- Passes the key's turn from a lock plug to a detent wheel, and limits that turn to 90 degrees. The wheel must be free to run 20 degrees ahead of the key.
- Datum: switch axis and the housing wall behind; heights forward, angles from +x, seen from the key, at OFF. ON is clockwise.
- Plug: a tail 10 across with level flats 4.0 apart, heights 1.3 to 4.1. Above that it is round and leaves no room.
- Wheel: two opposed dogs, radius 4.7 to 7.3, height 0 to 3.7. One spans 70 to 110 degrees.
- Housing: ribs from radius 7.9 outward. Their stop faces lie 2.5 mm beyond the radial lines at 45 and -45 degrees, and at the opposite two.
- People force the key against the stops with 2 N m.
- The metal lock must stay insulated from the 400 V side.
- 20,000 a year, for dry air.

Three jobs meet in a gap 4.1 mm deep: drive, free travel and end stop. A single moulding 3.7 mm high does all three. PBT-GF30 V0 insulates the lock, is stiff, and takes up little water, so its fits stay as moulded.

- **Lugs:** two, 5 mm wide, so they meet the ribs 90 degrees apart. They reach radius 11, where 2 N m gives 2000 / 22 = 91 N each. With 3.5 mm of lever to the disc, the root sees about 21 MPa. Small pockets core them.
- **Notches:** 60 degrees wide for dogs of 40, which gives the 20 degrees of free travel. They start at 70 degrees, so one side touches the dogs at OFF.
- **Slot:** 4.2 mm wide and 2.8 deep, with 0.1 mm of play on each flat of the tail. A floor of 0.9 mm remains under it.
- **Disc:** 15 mm across, which passes inside the ribs.

The part in CadQuery (millimetres):

```python
"""Coupler."""

import cadquery as cq

THROW = 90  # OFF to ON, clockwise
DRAFT = 0.5
PLAY = 0.1
COUPLER_H = 3.7
COUPLER_D = 15
LUG_R = 11
LUG_W = 5
LOST_MOTION, DOG_R, DOG_FROM, DOG_ARC = 20, (4.7, 7.3), 70, 40
TAIL_D = 10
TAIL_T = 4
TAIL_L = 2.8


def top():
    """Opens a workplane on the top of the coupler."""
    return cq.Workplane("XY", origin=(0, 0, COUPLER_H))


lugs = (
    top()
    .transformed(rotate=(0, 0, THROW / 2))
    .rect(2 * LUG_R, LUG_W)
    .extrude(-COUPLER_H, taper=DRAFT)
)
coupler = top().circle(COUPLER_D / 2).extrude(-COUPLER_H, taper=DRAFT).union(lugs)

# Two opposed sectors, open to the outside
core = (
    cq.Workplane("XY")
    .circle(DOG_R[0] - 2 * PLAY)
    .extrude(COUPLER_H, taper=-DRAFT)
)
dog = (
    cq.Workplane("XY")
    .moveTo(0, 0)
    .polarLineTo(2 * LUG_R, DOG_FROM)
    .polarLineTo(2 * LUG_R, DOG_FROM + DOG_ARC + LOST_MOTION)
    .close()
    .extrude(COUPLER_H, taper=DRAFT)
    .cut(core)
)
coupler = coupler.cut(dog).cut(dog.rotate((0, 0, 0), (0, 0, 1), 180))

tail = (
    top()
    .circle(TAIL_D / 2 + PLAY)
    .extrude(-TAIL_L, taper=DRAFT)
    .intersect(
        top().rect(2 * TAIL_D, TAIL_T + 2 * PLAY).extrude(-TAIL_L, taper=DRAFT)
    )
)
slots = (
    top()
    .polarArray(LUG_R - 3, THROW / 2, 360, 2)
    .rect(3, 1.5)
    .extrude(-TAIL_L, taper=DRAFT)
)
coupler = coupler.cut(tail).cut(slots)

result = coupler
```
